Work fixtures on our dispensing robot need a table to sit on. It is bolted to a saddle that runs fore and aft.

Take the saddle's middle and top as datum, u to the rear, v to the left. The saddle bears only on two strips, v = 53 to 66 on each side. It has M4 threads at u ±36, v ±59.5, and 4 mm dowels standing 5 mm out at (20, 59.5) and (−20, −59.5). Between the strips a fixed cover, 100 wide, passes under the table with its top 2 mm above the saddle's strips. They must never touch.

The fixture takes M5 screws at u ±25, v ±73, and is located by two pins with 6 mm shanks at (−40, 72) and (40, −72). Fixture and work weigh 125 N, centred 83 mm behind the middle. Without the fixture, people clamp small jigs on M5 holes at 25 mm spacing. Make 400 a year.

The table has to bridge the cover without adding much height. I mill it from 6061 plate in two set-ups, 95 x 160 x 8 mm.

The underside is relieved by 3.5 mm over the middle 106 mm, which leaves 1.5 mm of air above the cover. The centre is then 4.5 mm thick, enough for five turns of M5 in the 3 x 3 grid for light jigs. These holes go right through, so a jig screw that reaches more than 4.5 + 1.5 = 6 mm into the table hits the cover. Blind holes with a 1 mm floor would lose another 1.5 mm to the tap's lead, and leave 2 mm of thread, only two and a half turns. So "M5, max. 5 mm deep" is engraved 0.3 mm deep in front of the grid, to be read from the machine's front; such a screw still clears the cover by 1 mm. The engraving warns, but it doesn't stop a longer screw.

The heavy fixture is screwed down outside the relief, where the full 8 mm remains. Its offset load makes 125 × 83 = 10.4 N m. On screws 50 mm apart that is 208 N, or 104 N each for two, which is little for M5.

The four M4 heads are sunk 4.2 mm, so the fixture lies flat. The holes over the saddle's dowels are 0.02 mm over size and those for the fixture's pins 0.02 mm under, so the pins stay in the table. One end edge is cut back 6 mm between the saddle's strips.

The part in build123d (millimetres):

```python
"""Table."""

from types import SimpleNamespace as Sizes
from build123d import *

Y = Vector(0, 1, 0)
Z = Vector(0, 0, 1)
BOTH = (1, -1)
PITCH = {3: 0.5, 4: 0.7, 5: 0.8, 6: 1, 8: 1.25, 12: 1.75}
CLEAR = {3: 3.4, 4: 4.5, 5: 5.5, 6: 6.6}
COUNTERBORE = {3: 6, 4: 8, 5: 9.5, 6: 11}
PRESS, SLIP = 0.02, 0.02  # what a dowel's or bearing's seat is under size; what the hole that a dowel locates is over size
DOWEL_D = 4
MGN15 = Sizes(name="MGN15", w=15, h=10, length=415, pitch=40, count=11, sunk=4.5, screw=10, block=(42, 32, 16), under=4, holes=(20, 25), deep=4, blocks=(-25, 25))
BED_Y = 232.5
BED_Z = 106
Y_AXIS = Sizes(name="Y", frame=Plane((0, BED_Y, BED_Z), Y, Z).location, on="frame", moves="table", travel=310, drawn=0, motor=232, idler=-200, rail=MGN15, gauge=32, seat=0, half=47.5,
               datum=(-1, 400), stop=(27, 26), clamp=0)
SADDLE_DIP = (39, 53)
TABLE_HALF, TABLE_T, TABLE_RELIEF, TABLE_BOLT, TABLE_GRID = 80, 8, 3.5, (36, 59.5), 25
FIXTURE_BOLT = (25, 73)
TABLE_PINS = [(20, TABLE_BOLT[1]), (-20, -TABLE_BOLT[1])]
FIXTURE_PINS = [(-40, 72), (40, -72)]
FIXTURE_PIN_D = 6
NOTE, NOTE_U, NOTE_SIZE, NOTE_DEPTH = "M5, max. 5 mm deep", -34.5, 6, 0.3  # a screw that reaches 6 into the grid hits the cover


def mid(span):
    return (span[0] + span[1]) / 2


def corners(x, y, z=0):
    return [(i * x / 2, j * y / 2, z) for i in BOTH for j in BOTH]


def block(x, y, z, mode=Mode.ADD):
    """A box between the two values of each of x, y and z."""
    with Locations((mid(x), mid(y), mid(z))):
        Box(*(abs(b - a) for a, b in (x, y, z)), mode=mode)


def patch(x, y, r=0, mode=Mode.ADD):
    """A rectangle in a sketch, with corners of radius r."""
    with Locations((mid(x), mid(y))):
        size = abs(x[1] - x[0]), abs(y[1] - y[0])
        RectangleRounded(*size, r, mode=mode) if r else Rectangle(*size, mode=mode)


def outline(points, mode=Mode.ADD):
    """A polygon in a sketch, whichever way round its points go."""
    area = sum(p[0] * q[1] - q[0] * p[1] for p, q in zip(points, [*points[1:], points[0]]))
    Polygon(*(points if area > 0 else points[::-1]), align=None, mode=mode)


def turned(points, mode=Mode.ADD):
    """Revolves the profile of (diameter, z) points about Z."""
    with BuildSketch(Plane.XZ) as profile:
        outline([(d / 2, z) for d, z in points])
    revolve(profile.sketch, Axis.Z, mode=mode)


def holes(places, way, d, depth, blind=False, bore=None, sink=None, thread=None, reamed=False, flat=False):
    """Drilled holes that enter at places along way. A blind one ends in the drill's point, unless it is flat. bore: (diameter, depth) of a counterbore; sink: a countersink's diameter; thread: (size, pitch, depth)."""
    steps = [step for step in (bore, thread and thread[::2]) if step]
    if not thread or thread[2] < depth:
        steps.append((d, depth))
    wall, z = [], 0
    for size, to in steps:
        wall += [(size, z), (size, to)]
        z = to
    if sink:
        wall[:1] = [(sink, 0), (wall[0][0], (sink - wall[0][0]) / 2)]
    with BuildPart() as drill:
        turned([(0, 0), *wall, (0, depth + 0.3 * d * (blind and not flat))])
    with Locations(*(Plane(p, z_dir=way) for p in places)):
        add(drill.part, mode=Mode.SUBTRACT)


def clearance(places, way, m, depth, sunk=0, flush=False):
    holes(places, way, CLEAR[m], depth, bore=(COUNTERBORE[m], sunk) if sunk else None, sink=2.24 * m if flush else None)


def dowel_holes(places, way, d, depth, blind=False):
    holes(places, way, d, depth, blind, sink=round(d) + 0.8, reamed=True)


def tapped(places, way, m, depth, blind=False, pitch=None):
    pitch = pitch or PITCH[m]
    holes(places, way, round(m - pitch + 0.01, 1), depth + 3 * pitch * blind, blind, thread=(m, pitch, depth))


l, gap = Y_AXIS.half, SADDLE_DIP[1]
with BuildPart() as part:
    with BuildSketch():
        patch((-l, l), (-TABLE_HALF, TABLE_HALF), 1)
        patch((-l - 10, -l + 6), (-gap, gap), 5, Mode.SUBTRACT)
    extrude(amount=TABLE_T)
    block((-l, l), (-gap, gap), (0, TABLE_RELIEF), Mode.SUBTRACT)
    clearance(corners(2 * TABLE_BOLT[0], 2 * TABLE_BOLT[1], TABLE_T), -Z, 4, TABLE_T, 4.2)
    tapped(corners(2 * FIXTURE_BOLT[0], 2 * FIXTURE_BOLT[1], TABLE_T) + [(i * TABLE_GRID, j * TABLE_GRID, TABLE_T) for i in (-1, 0, 1) for j in (-1, 0, 1)], -Z, 5, TABLE_T)
    dowel_holes([(*p, TABLE_T) for p in FIXTURE_PINS], -Z, FIXTURE_PIN_D - PRESS, TABLE_T)
    dowel_holes(TABLE_PINS, Z, DOWEL_D + SLIP, TABLE_T)
    with BuildSketch(Plane.XY.offset(TABLE_T)):
        with Locations((NOTE_U, 0)):
            Text(NOTE, NOTE_SIZE, rotation=-90)  # reads from the front
    extrude(amount=-NOTE_DEPTH, mode=Mode.SUBTRACT)

result = part.part
```
